A three-phase transformer core has three upright limbs between a lower and an upper yoke. This is the middle one, whose flux must turn left and right into both halves of each yoke.

- Both yokes are 220 high, on axes 982 mm apart, and run past this limb in one piece. Each has a 90° notch in the edge that faces the limb, 220 wide at its mouth and 110 deep. These are the sizes in the widest packet. Outward the yokes step down to 200, 180, 150, 120 and 90 high, at 65, 79, 91, 103 and 112 from the middle of the stack, and end at 118; each notch is as wide as its packet is high, and half as deep.
- In successive books of sheets the notch lies 5 mm left, then 5 mm right of the limb's axis. In any one book the upper yoke's notch lies on the opposite side to the lower one's; in the middle book the lower one is on the right, seen from the front. A book is drawn 13 mm thick in the widest packet, and the middle one 26.
- The upper yoke is laced in from above, after the coil has been lowered over the limb.
- Room inside the coil: radius 130 mm, and 120 mm to front and rear.
- It must give 15.4 V a turn at 50 Hz with 1.6 T or less; 96% of the stack is steel.
- The stacking table has two pins for 10 mm holes, 550 mm apart on the limb's axis.
- Yearly need: 300.

Each end is a right-angled point that fills the yoke's notch. The flux splits at the point and enters each half of the yoke through a 45° joint, from grain to grain. With a square end it would have to turn inside the sheets, across the grain, where loss is higher. A point also lets the upper yoke come down on it from above.

The points reach the yokes' axes, so the sheets are 982 long. The points lie 5 left and 5 right of the middle in turn, the upper one opposite the lower. This laps the joints by 10, so that steel in the neighbouring books can help to bridge each gap.

Books of 13 mm would be too thick for that. Half the flux of such a book would have to pass square through the sheets within the lap: 6.5 × 1.59 / 10 = 1.0 T, and 2.1 T in a middle book of 26. So the limb is divided into books of two sheets, some 0.6 mm thick, that change sides in turn: 0.3 × 1.59 / 10 = 0.05 T.

The middle book lies astride the middle of the stack, with its lower point on the right. Outward from it, to front and rear alike, the six packets hold 108, 23, 20, 20, 15 and 10 books. The yokes and the outer limbs must change sides with this limb, or its points would foul the notches. Their designers are asked to divide them into the same books, in place of those of 13 and 26.

The material is grain-oriented steel, sheared and stacked. Six widths from 220 down to 90 make a stack 236 deep with 435 cm² net, which gives 1.59 T. Sheets all 220 wide could stack only 139 deep within the radius of 130: 293 cm² net and 2.4 T, which the steel cannot carry.

Two holes of 10, 550 apart, fit the table's pins.

The part in build123d (millimetres):

```python
"""Centre limb."""

from build123d import *

CHANNEL_W = 70
PITCH = 550
STEPS = ((220, 65), (200, 79), (180, 91), (150, 103), (120, 112), (90, 118))  # sheet width, half stack
CORE_W, CORE_Y = STEPS[0][0], STEPS[-1][1]
BOOK_T, STEP_LAP = 0.6, 10  # a book is two sheets
STACK_HOLE_D, STACK_HOLE_PITCH = 10, PITCH  # for the pins of the stacking table
CORE_PAD = (160, 2 * CORE_Y, 5)
LOWER_YOKE_Z, UPPER_YOKE_Z = CHANNEL_W + CORE_PAD[2] + CORE_W / 2, 1167
LIMB_L = UPPER_YOKE_Z - LOWER_YOKE_Z


def upright(y):
    """The x-z plane at y; its normal points to the front."""
    return Plane.XZ.offset(-y)


PACKETS = zip((-BOOK_T / 2, *(depth for _, depth in STEPS)), STEPS)  # the middle book lies astride the middle of the stack
BOOKS = [(width, start + (depth - start) * k / count) for start, (width, depth) in PACKETS
         for count in [round((depth - start) / BOOK_T)] for k in range(1, count + 1)]  # from the middle of the stack outward


def stacked(outline, axis, length):
    """Books of sheets along y, kept within their width, which cuts nothing off this limb; outline gives a sheet's corners from its half width and the shift of its mitres."""
    turn = 90 * (axis == Axis.Z)
    books = []
    with BuildPart() as part:
        for k, ((width, depth), start) in enumerate(zip(BOOKS, (0, *(depth for _, depth in BOOKS)))):
            with BuildSketch(upright(-start)):
                Polygon(*outline(width / 2, (-1) ** k * STEP_LAP / 2), align=None)
                Rectangle(length + width, width, rotation=turn, mode=Mode.INTERSECT)
            books.append(extrude(amount=depth - start, mode=Mode.PRIVATE))
        add(books)  # joined all at once, as one by one takes far longer
        mirror(about=Plane.XZ)
        with BuildSketch(upright(CORE_Y)):
            with PolarLocations(STACK_HOLE_PITCH / 2, 2, turn):
                Circle(STACK_HOLE_D / 2)
        extrude(amount=2 * CORE_Y, mode=Mode.SUBTRACT)
    return part.part


end = LIMB_L / 2

result = stacked(lambda h, s: [(s, -end), (h, h - s - end), (h, end - h - s), (-s, end), (-h, end - h + s), (-h, h + s - end)], Axis.Z, LIMB_L)
```
